A 20 mm layshaft in a combat robot's drive carries a chain wheel and a double sprocket between two bearings. The bearings' inner rings, 28.2 mm outside, stand 77.6 mm apart. The wheel takes up 20.5 mm of that and the sprocket 31 mm. Two equal spacers must fill the rest, one between wheel and sprocket, the other between sprocket and outer bearing.

A key 6 mm wide runs under nearly the whole row, into both spacers, and stands 2.5 mm out of the shaft. Both hubs are 34 mm across. Where wheel and sprocket face each other, their chains' planes lie 2.65 and 3.6 mm inside the facing ends, and the chains' pins reach 6.75 and 8.5 mm from those planes.

The spacers only locate; they carry no torque. Speed is about 850 rpm. Four a year.

The row leaves 77.6 − 20.5 − 31 = 26.1 mm, so each spacer is 13 mm long and 0.1 mm stays free for assembly. That length also parts the chains: 13 + 2.65 + 3.6 − 6.75 − 8.5 leaves 4 mm between their pins.

With no torque to carry, a turned aluminium sleeve is enough. Its outside is 30 mm, enough to cover the bearing's 28.2 mm ring and still inside the hubs. The bore is 20.5 mm, so it slides freely.

The key would stop a plain sleeve, so I broach a 6 mm slot through it. The key's top is 12.5 mm from the axis and the slot reaches 12.8, which leaves a wall of about 1.9 mm at its corners. The sleeve stays a closed ring. A shorter key for each hub would avoid the slot but need more keyways in the shaft. The round edges at both ends have 0.5 mm chamfers.

The part in FreeCAD (millimetres):

```python
"""Layshaft spacer."""

import FreeCAD as App
import Part
from FreeCAD import Vector

EDGE = 0.5  # lead-in chamfer of turned pieces
SLIP = 0.5
LAY_D = 20
LAY_KEY = (6, 6, 70)
LAY_KEY_DEPTH = 3.5
LAY_SPACER_D = 30
LAY_SPACER_L = 13


def sleeve(outside, bore, length):
    ro, ri = outside / 2, bore / 2
    profile = Part.makePolygon([
        Vector(ri + EDGE, 0, 0),
        Vector(ro - EDGE, 0, 0),
        Vector(ro, 0, EDGE),
        Vector(ro, 0, length - EDGE),
        Vector(ro - EDGE, 0, length),
        Vector(ri + EDGE, 0, length),
        Vector(ri, 0, length - EDGE),
        Vector(ri, 0, EDGE),
        Vector(ri + EDGE, 0, 0),
    ])
    return Part.Face(profile).revolve(Vector(0, 0, 0), Vector(0, 0, 1), 360)


def key_slot(bore, key, key_depth, length):
    """A hub's keyway on +x, from z = -length to length."""
    depth = bore / 2 + key[1] - key_depth + 0.3
    return Part.makeBox(depth, key[0], 2 * length, Vector(0, -key[0] / 2, -length))


def make_layshaft_spacer():
    """Keeps the chains a connecting link's room apart; it slides over the key."""
    spacer = sleeve(LAY_SPACER_D, LAY_D + SLIP, LAY_SPACER_L)
    return spacer.cut(key_slot(LAY_D, LAY_KEY, LAY_KEY_DEPTH, LAY_SPACER_L))


result = make_layshaft_spacer()
Part.show(result)
```
